Both wings of a 2.8 kg drone slide on to this part, which crosses the pod and carries their bending from one side to the other. Measured from the centreline, a sleeve with a 12.9 mm bore holds it inside the pod with a 2 mm cross pin at the middle, lying fore and aft; each wing has a 12.8 mm socket from 69.1 to 107 mm out, and an M3 lock screw comes down through the socket's top at 93 mm into a threaded dowel, 11.112 mm across and 9 mm long, that is bonded inside this part. In a 3 g pull-up it may see 8.8 N m at the lock screws, bending the wings upward, and the wings come off after every day's flying outdoors; 300 a year.

Bending with little weight calls for a tube. I take 12.7 x 0.7 in 7075-T6: it slides in the 12.8 socket with 0.1 mm of play, and its 11.3 mm bore leaves a thin glue line round the dowel. At 212 mm long it stops 1 mm short of the sockets' ends.

The lock holes are 3.2 mm and go through the upper wall only. Lift stretches the lower wall, which stays whole. The section left at a hole has a modulus of about 58 mm³, so 8,800 / 58 = 150 MPa, against a yield of about 500.

The cross pin's hole runs fore and aft, in the plane that lift leaves unstressed. The pin centres the tube and keeps the lock holes facing up.

Stock tube is sawn and drilled. A 0.4 mm chamfer on each end helps the wing on.

CAD program (CadQuery, mm):

```python
"""Front joiner. Its origin is the middle of the tube, on the pod's centreline, with z along the tube to the left, x forward and -y up."""

import cadquery as cq

LOCK_Y = 93
LOCK_HOLE = 3.2
JOINER_CHAMFER = 0.4
JOINER_PIN = (2, 16)
FRONT_JOINER = dict(x=68, z=54.5, d=12.7, wall=0.7, reach=106, bore=12.8, dowel=11.112, socket=(69.1, 107, 17), seat=66, foot=(5, 84, 38, 64))
SIDES = (1, -1)  # left, right
joiner = FRONT_JOINER

tube = (
    cq.Workplane("XY")
    .cylinder(2 * joiner["reach"], joiner["d"] / 2)
    .edges("%CIRCLE")
    .chamfer(JOINER_CHAMFER)
    .faces(">Z")
    .workplane()
    .hole(joiner["d"] - 2 * joiner["wall"])
)

# upper wall only: the lower one keeps its strength
lock_holes = (
    cq.Workplane("XZ")
    .pushPoints([(0, side * LOCK_Y) for side in SIDES])
    .circle(LOCK_HOLE / 2)
    .extrude(joiner["d"])
)

# the pin that centres it and keeps its holes up lies in the plane that bending leaves unstressed
pin_hole = cq.Workplane("YZ").circle(JOINER_PIN[0] / 2).extrude(joiner["d"], both=True)

result = tube.cut(lock_holes).cut(pin_hole)
```
